Cover for a slider's carriage, over the place where the dust strip passes through.

- Datum: carriage centre, heights from the slider's underside.
- The carriage table is 90 × 68 mm. Its four pads rise to 70 mm and carry a flat plate. Each spans 6.2 to 45 mm lengthways and 16.5 to 34 mm sideways.
- Between the pads the table has seats at 66 mm, with M3 threads 25 mm to each side of the centre.
- The strip, 32 mm wide, lies at 55 mm outside the carriage. It rises from 80.5 mm off centre to a crest of 64.6 mm at 40.5 mm off centre.
- Two nylon guides, 31 × 6 mm with round ends and 3.5 mm high, press it down at ±80.5 mm. Their tips belong at 55.3 mm.
- At most 180 mm long. Dusty air, 500 mm/s; 100 a year.

The cover must hold both pressing guides in line and bridge the strip without touching the plate above. I make it in one piece, 170 × 68 mm, milled from 6061 bar in two holdings and anodised.

Its top is at 69.5 mm, so the plate rests on the table's pads alone, with 0.5 mm to spare. The pads pass through four openings with about 0.2 mm of play; round corner reliefs let a cutter make them. What remains between them is a bridge 3.5 mm thick, with two ears for countersunk M3 screws.

Underneath, a 39 mm wide tunnel reaches up to 66 mm and leaves 1.4 mm over the strip's crest. The end walls hold pockets for the guides, with floors at 58.8 mm, which puts the tips at 55.3 mm. Inward of the guides the underside is cut back by 1 mm, because the strip starts to rise there and should touch only nylon.

The part in build123d (millimetres):

```python
"""Carriage cover."""

from build123d import *

CLEARANCE = {3: 3.4, 4: 4.5, 5: 5.5, 6: 6.6, 8: 9}
CARRIAGE_W = 68
CARRIAGE_L = 170
TABLE_L = 90
TABLE_FOOT = 56
TUNNEL_W = 33
TUNNEL_ROOF = 66
TUNNEL_L = 152
LID_H, LID_STEP, LID_CHAMFER, EAR_W, EAR_SCREWS = 69.5, 1, 1, 12, [(0, -25), (0, 25)]
GUIDE_L = 31
GUIDE_W = 6
PRESS_X = 80.5
PRESS_H = 58.8
STRIP_RELIEF = 1  # of the cover's underside, where the strip rises from the outer guides
HIGH = (Align.CENTER, Align.CENTER, Align.MAX)
FACING = {"+X": (0, 90, 0), "-X": (0, -90, 0), "+Y": (-90, 0, 0), "-Y": (90, 0, 0), "+Z": (0, 0, 0), "-Z": (180, 0, 0)}


def spots(side, level, points):
    """Places on the face that looks toward side, z outward. Each point gives the two other coordinates, in order."""
    k = "XYZ".index(side[1])
    return [Location((*p[:k], level, *p[k:]), FACING[side]) for p in points]


def on(side, level, points):
    return Locations(*spots(side, level, points))


def block(x, y, z, mode=Mode.ADD):
    """A box between two values on each axis; a single value is a width about 0."""
    spans = [v if isinstance(v, tuple) else (-v / 2, v / 2) for v in (x, y, z)]
    with Locations(tuple((a + b) / 2 for a, b in spans)):
        Box(*(abs(b - a) for a, b in spans), mode=mode)


def bore(d, depth, lead_in=0):
    Cylinder(d / 2, depth, align=HIGH, mode=Mode.SUBTRACT)
    if lead_in:
        Cone(d / 2, d / 2 + lead_in, lead_in, align=HIGH, mode=Mode.SUBTRACT)


def countersink(d, sunk=0):
    """The mouth for an ISO 10642 head that lies sunk under the face."""
    return round(2.24 * d + 2 * sunk, 2)


def countersunk(d, through, sunk=0):
    bore(CLEARANCE[d], through, (countersink(d, sunk) - CLEARANCE[d]) / 2)


with BuildPart() as cover:
    block(CARRIAGE_L, CARRIAGE_W, (TABLE_FOOT, LID_H))
    with Locations(*[(x * (CARRIAGE_L + TABLE_L) / 4, y * (CARRIAGE_W + TUNNEL_W - 0.4) / 4, 0) for x in (-1, 1) for y in (-1, 1)]):  # steps beside the strip's way
        block((CARRIAGE_L - TABLE_L) / 2, (CARRIAGE_W - TUNNEL_W + 0.4) / 2, (LID_H - LID_STEP, LID_H), Mode.SUBTRACT)
    chamfer([e for e in cover.edges().filter_by(Axis.X).group_by(Axis.Z)[-2] if abs(e.center().Y) > CARRIAGE_W / 2 - 1], LID_CHAMFER)
    block(TABLE_L + 0.4, CARRIAGE_W, (TABLE_FOOT, TUNNEL_ROOF), Mode.SUBTRACT)
    with BuildSketch(Plane.XY.offset(LID_H)) as pads:  # the table's four pads stand through
        with Locations(*[(x * (TABLE_L + EAR_W + 0.4) / 4, y * (CARRIAGE_W + TUNNEL_W - 0.4) / 4) for x in (-1, 1) for y in (-1, 1)]):
            Rectangle((TABLE_L - EAR_W + 0.4) / 2, (CARRIAGE_W - TUNNEL_W + 0.4) / 2)
        with Locations(*[(x * (at + way), y * (TUNNEL_W / 2 + 0.8)) for x in (-1, 1) for y in (-1, 1) for at, way in ((EAR_W / 2, 1), (TABLE_L / 2 + 0.2, -1))]):
            Circle(1.7)  # corner reliefs
    extrude(amount=TUNNEL_ROOF - LID_H, mode=Mode.SUBTRACT)
    with BuildSketch(Plane.XY.offset(TABLE_FOOT)):
        RectangleRounded(TUNNEL_L, TUNNEL_W + 6, 3.5)
    extrude(amount=TUNNEL_ROOF - TABLE_FOOT, mode=Mode.SUBTRACT)
    with BuildSketch(Plane.XY.offset(TABLE_FOOT)):
        RectangleRounded(2 * PRESS_X, TUNNEL_W + 6, 3.5)
    extrude(amount=STRIP_RELIEF, mode=Mode.SUBTRACT)
    with BuildSketch(Plane.XY.offset(TABLE_FOOT)):
        with Locations((-PRESS_X, 0), (PRESS_X, 0)):
            SlotOverall(GUIDE_L + 0.3, GUIDE_W + 0.3, rotation=90)
    extrude(amount=PRESS_H - TABLE_FOOT, mode=Mode.SUBTRACT)
    with on("+Z", LID_H, EAR_SCREWS):
        countersunk(3, LID_H - TUNNEL_ROOF)

result = cover.part
```
